This hub hangs under a robot arm's turntable and joins it to its gear. Heights in mm from the gear's lower face, up positive; angles about the axis.

- Slip clutch for the gear: ring 24 inside, 3 wide, at 0 to 3, pressed on from below against a stop. It slips at 1 N m.
- Bearing above: inner ring 25 bore, 30 outside, lower face at 7.4. The hub must pull it against the turntable.
- Turntable: nylon, fills the ring's bore down to 9.1. It takes three 2.2 screws at radius 8.7 (60, 180, 300 degrees) and has a 2.8 peg at radius 8.7, 0 degrees.
- Bronze bush, 12 bore, at -0.3 to -2.8.
- Angle sensor at -3.3 to -7.3: D bore 12, 11.3 over the flat, which faces 90 degrees.
- A 7.6 tube with cables passes through the middle.
- Fifty a year.

All the fits share one axis, so the hub is turned from 7075-T6 bar and anodised.

From the top, a pilot 24.94 mm across enters the bearing's bore for 1.2 mm and centres the hub. The 28 mm boss below it bears on the inner ring, and the screws clamp that ring between boss and turntable. The pilot stops 0.5 mm short of the turntable, so the clamping force goes through the ring. The boss's lower face, at 3 mm, is also the gear's stop.

The clutch sits on a 24 mm seat. Below it an 11.96 mm journal runs in the bush and ends in the milled flat that turns the sensor. The 8 mm bore clears the cable tube.

The screw heads sit in counterbores 4.6 mm across and 2 mm deep. These fit between the journal and the clutch seat with 0.4 mm and 1 mm to spare. A 3 mm hole takes the peg, so the sensor's flat can face only one way.

The model, in FreeCAD:

```python
"""Swivel hub. Carries the swivel gear on its clutch. Its hollow journal, under z = 0, runs in the bronze bush and turns the angle sensor by a flat."""

import math
import FreeCAD as App
import Part
from FreeCAD import Vector

RUN = 0.06  # the pilot is so much under the bearing's bore
END_PLAY = 0.2
LEAD_IN = 0.4
CLEAR = {2: 2.4, 2.2: 2.5, 2.9: 3.2, 3: 3.4, 4: 4.5, 5: 5.2}
HEAD_ROOM = 4.6  # counterbore for a 2.2 screw
SHAFT_RUN = 0.04
WHEEL_T = 3
SWIVEL_CLUTCH = (24, 25, 1)
SWIVEL_BEARING = (25, 41, 8)
SWIVEL_SEAT_Z = 32.2
SWIVEL_GEAR_Z, SWIVEL_HUB_BOSS, SWIVEL_HUB_PILOT, SWIVEL_SCREW_R, SWIVEL_SCREW_SINK = 24.8, 28, 1.2, 8.7, 2
SWIVEL_JOURNAL, SWIVEL_FLAT, SWIVEL_BORE, SWIVEL_PEG, SWIVEL_SENSOR = 12, 11.3, 8, (3, 3), (22, 4)
SWIVEL_PLATE_Z = 21.5
THREE_SCREWS = (60, 180, 300)  # angles of the hub's screws


def polar(radius, angle, centre=(0, 0)):
    return centre[0] + radius * math.cos(math.radians(angle)), centre[1] + radius * math.sin(math.radians(angle))


SWIVEL_HUB_SCREWS = [polar(SWIVEL_SCREW_R, angle) for angle in THREE_SCREWS]
SWIVEL_HUB_BOSS_H = SWIVEL_SEAT_Z - SWIVEL_GEAR_Z
SWIVEL_HUB_TOP = SWIVEL_HUB_BOSS_H + SWIVEL_HUB_PILOT
SWIVEL_JOURNAL_L = SWIVEL_GEAR_Z - SWIVEL_PLATE_Z + SWIVEL_SENSOR[1]

journal, pilot = (SWIVEL_JOURNAL - SHAFT_RUN) / 2, (SWIVEL_BEARING[0] - RUN) / 2
bore, boss, clutch = SWIVEL_BORE / 2, SWIVEL_HUB_BOSS / 2, SWIVEL_CLUTCH[0] / 2

# half section as (radius, z), with the lead-in chamfers
section = [
    (bore + LEAD_IN, -SWIVEL_JOURNAL_L),
    (bore, -SWIVEL_JOURNAL_L + LEAD_IN),
    (bore, SWIVEL_HUB_TOP - LEAD_IN),
    (bore + LEAD_IN, SWIVEL_HUB_TOP),
    (pilot - LEAD_IN, SWIVEL_HUB_TOP),
    (pilot, SWIVEL_HUB_TOP - LEAD_IN),
    (pilot, SWIVEL_HUB_BOSS_H),
    (boss, SWIVEL_HUB_BOSS_H),
    (boss, WHEEL_T),
    (clutch, WHEEL_T),
    (clutch, LEAD_IN),
    (clutch - LEAD_IN, 0),
    (journal, 0),
    (journal, -SWIVEL_JOURNAL_L + LEAD_IN),
    (journal - LEAD_IN, -SWIVEL_JOURNAL_L),
]
outline = Part.makePolygon([Vector(r, 0, z) for r, z in section + section[:1]])
hub = Part.Face(outline).revolve(Vector(0, 0, 0), Vector(0, 0, 1), 360)

# flat for the angle sensor
hub = hub.cut(Part.makeBox(
    SWIVEL_JOURNAL, SWIVEL_JOURNAL, SWIVEL_SENSOR[1] + END_PLAY,
    Vector(-SWIVEL_JOURNAL / 2, SWIVEL_FLAT - SWIVEL_JOURNAL / 2 - SHAFT_RUN, -SWIVEL_JOURNAL_L)))

# screw holes, counterbored from below
for x, y in SWIVEL_HUB_SCREWS:
    hub = hub.cut(Part.makeCylinder(HEAD_ROOM / 2, SWIVEL_SCREW_SINK + 1, Vector(x, y, -1)))
    hub = hub.cut(Part.makeCylinder(CLEAR[2.2] / 2, SWIVEL_HUB_TOP + 2, Vector(x, y, -1)))

# peg hole
hub = hub.cut(Part.makeCylinder(SWIVEL_PEG[0] / 2, SWIVEL_HUB_TOP + 2, Vector(SWIVEL_SCREW_R, 0, -1)))

result = hub
Part.show(result)
```
